This shell closes the top of a torque wrench's handle and carries its electronics. Here x runs back from the handle's front, z up from its axis.

- The opening runs from x = 18, z = 9.2 to x = 141, z = 5. The handle round it is 35 mm thick in front, 40 at x = 120 and 37 behind. From x = 28 to 106 a tongue stands 1.35 above each of its long edges, 1.15 in from the handle's skin.
- Board: 21 wide, top at z = 10.6, six 2.2 mm screws from below at x = 42, 100.5 and 132.5, 5.5 to either side.
- Display: 45 × 14, centred at x = 67, top at z = 14.4, under a lens of 50.3 × 14.8 × 1.2. Two lamps at x = 91.7 lie under the same lens.
- Four 6 mm keys on a 10 mm square round x = 119, tops at z = 19.5. Their rubber frame stands 4.15 high on the board and wants a light squeeze.
- A buzzer at x = 33.6 must be heard.
- The lower shell's four 2.2 mm screws come up at x = 23.5 (3.6 to either side) and x = 110.5 (15.4). The front pair comes through a 2 mm rail whose top lies at z = 1, the rear pair through the shell's own bosses, which end at z = 0.
- 3,000 a year.

Everything here faces up or down, so one straight-pull mould makes it, in PC-ABS with 2.2 mm walls and drafted bosses.

The inner floor lies at z = 14.6. That clears the display by 0.2 mm and squeezes the keys' frame by 0.15 mm, which seals the key holes.

The lens drops into a recess of 51 × 15 mm, and its top lies at z = 17, below the crown, where it is shielded from scratches. The recess is longer than the lens, so the stub of the lens's gate has room.

The keys stand in a well. Their tops stay 0.6 mm below the crown in front of it.

Six bosses end on the board's top face and four more take the lower shell's screws, all with 1.75 mm pilot holes. Three 2 mm vents let the buzzer out. The edges lap over the handle's tongues, so the seam can't gape.

The model, in FreeCAD:

```python
"""Upper panel."""

from math import radians, tan
import FreeCAD as App
import Part
from FreeCAD import Vector

HANDLE_ROWS = [(-4, 16.7, 0), (9, 17.2, 0), (22, 17.7, 0), (35, 18.2, 0), (48, 18.6, 0), (76, 19.4, 0), (104, 20.1, 0), (120, 20.2, 0), (136, 19.2, 0.3), (153, 17.2, 0.6),
               (170, 17.3, 0.4), (188, 17.3, 0.3), (212, 16.6, 0.4), (230, 17.6, -1), (241, 17.2, -0.5), (252, 16.7, 0.1)]  # x, radius, centre height
PANEL_FRONT = (18, 9.2)
PANEL_REAR = (141, 5)
LENS_X, LENS_L, LENS_W, LENS_TOP, LENS_T = 69.5, 51, 15, 17, 1.2
KEYS_X = 119
KEY_PITCH = 10
KEY_D = 6
WELL_X = 120.5
WELL_L = 29
WELL_W = 20
WELL_Z = 16.5
VENTS, VENT_D = [(33.6, y) for y in (-4, 0, 4)], 2
WALL = 2.2
GAP = 0.15
DRAFT = 1
UNDER = 14.6
LAP = 1.4
LAP_GAP = 0.05
UPPER_LAP = (28, 106)
FRONT_SCREWS, REAR_SCREWS = [(23.5, 3.6), (23.5, -3.6)], [(110.5, 15.4), (110.5, -15.4)]
BOARD_SCREWS = [(x, y) for x in (42, 100.5, 132.5) for y in (5.5, -5.5)]  # the keys lie between the last two pairs
BOSS_D = 4.4
PILOT_D = 1.75
BOARD_Z = 9
BOARD_T = 1.6
BOARD_TOP = BOARD_Z + BOARD_T
RAIL_T = 2


def across(points):
    """A side view (x, z), drawn out to both sides."""
    outline = [Vector(x, 50, z) for x, z in points]
    return Part.Face(Part.makePolygon(outline + outline[:1])).extrude(Vector(0, -100, 0))


def posts(places, d, start, end, draft=DRAFT / 2):
    """Upright bosses or holes, d across at the height start, that widen toward end."""
    wide = d / 2 + abs(end - start) * tan(radians(draft))
    return Part.makeCompound([
        Part.makeCone(d / 2, wide, abs(end - start), Vector(x, y, start), Vector(0, 0, end - start))
        for x, y in places
    ])


def rounded_rectangle(x, length, width, radius, z):
    a, b = length / 2 - radius, width / 2 - radius
    centres = [(x + a, b), (x - a, b), (x - a, -b), (x + a, -b)]
    arcs = [
        Part.makeCircle(radius, Vector(cx, cy, z), Vector(0, 0, 1), 90 * i, 90 * i + 90)
        for i, (cx, cy) in enumerate(centres)
    ]
    edges = []
    for arc, following in zip(arcs, arcs[1:] + arcs[:1]):
        edges += [arc, Part.makeLine(arc.Vertexes[-1].Point, following.Vertexes[0].Point)]
    return Part.Wire(edges)


def pad(x, length, width, radius, start, end, draft=DRAFT):
    """A rounded rectangle at the height start, that widens toward end."""
    more = abs(end - start) * tan(radians(draft))
    first, last = [
        rounded_rectangle(x, length + 2 * grow, width + 2 * grow, radius + grow, z)
        for grow, z in ((0, start), (more, end))
    ]
    return Part.makeLoft([first, last], True, True)


def handle(inset=0):
    rings = []
    for x, r, z in HANDLE_ROWS:
        ring = Part.Wire(Part.makeCircle(r - inset))
        # each ring starts at its lowest point, which keeps the seam out of the panel
        ring.Placement = App.Placement(Vector(x, 0, z), App.Rotation(Vector(0, 1, 0), 90))
        rings.append(ring)
    return Part.makeLoft(rings, True, False, False, 8)


def upper_zone(gap=0):
    (front, high), (rear, low) = PANEL_FRONT, PANEL_REAR
    zone = across([(front + gap - 1, 40), (front + gap, high), (rear - gap, low), (rear - gap + 3, 40)])
    for corner, radius in ((Vector(front + gap, 0, high), 8), (Vector(rear - gap, 0, low), 13)):
        edge = min(zone.Edges, key=lambda e: e.CenterOfMass.distanceToPoint(corner))
        zone = zone.makeFillet(radius, [edge])
    return zone


def upper_tongue(gap):
    """What lies inside the middle of the wall, up to LAP above a seam: with gap the rebate, with -gap its tongue."""
    (front, high), (rear, low) = PANEL_FRONT, PANEL_REAR
    start, end = UPPER_LAP
    first, last = [high + (low - high) * (x - front) / (rear - front) for x in UPPER_LAP]
    return handle(WALL / 2 - gap).common(
        across([(start - 2 * gap - 0.2, first - 2), (end + 2 * gap + 0.2, last - 2), (end + 2 * gap, last + LAP + gap), (start - 2 * gap, first + LAP + gap)])
    )


KEYS = [(KEYS_X + i * KEY_PITCH / 2, j * KEY_PITCH / 2) for i in (-1, 1) for j in (-1, 1)]

# ties the rear bosses to the wall
x, y = REAR_SCREWS[0]
ties = (
    pad(x, BOSS_D, 50, 0.2, 0, 25, DRAFT / 2)
    .cut(pad(x, 10, 2 * y, 0.2, 25, -1, DRAFT / 2))
    .common(upper_zone(GAP))
)

# bosses, and the floors of display and keys
inside = (
    pad(LENS_X, LENS_L + 3, 40, 2, UNDER, 25)
    .fuse(pad(WELL_X, WELL_L + 3, 40, 2, UNDER, 25))
    .fuse(ties)
    .fuse(posts(FRONT_SCREWS, BOSS_D, RAIL_T / 2, 25))
    .fuse(posts(REAR_SCREWS, BOSS_D, 0, 25))
    .fuse(posts(BOARD_SCREWS, BOSS_D, BOARD_TOP, 25))
    .common(handle(WALL / 2))
)

panel = (
    handle()
    .cut(handle(WALL))
    .common(upper_zone(GAP).cut(upper_tongue(LAP_GAP)))
    .fuse(inside)
    .cut(pad(LENS_X, LENS_L, LENS_W, 1.5, LENS_TOP - LENS_T, 25))
    .cut(pad(LENS_X, LENS_L - 3, LENS_W - 3, 1, UNDER - 1, 20))
    .cut(pad(WELL_X, WELL_L, WELL_W, 6, WELL_Z, 25, 5))
    .cut(posts(KEYS, KEY_D + 0.4, UNDER - 1, 25))
    .cut(posts(VENTS, VENT_D, 12, 25))
    .cut(posts(FRONT_SCREWS + REAR_SCREWS, PILOT_D, 8.5, -1))
    .cut(posts(BOARD_SCREWS, PILOT_D, BOARD_Z + 6.5, BOARD_Z))
    .removeSplitter()
)

result = panel
Part.show(result)
```
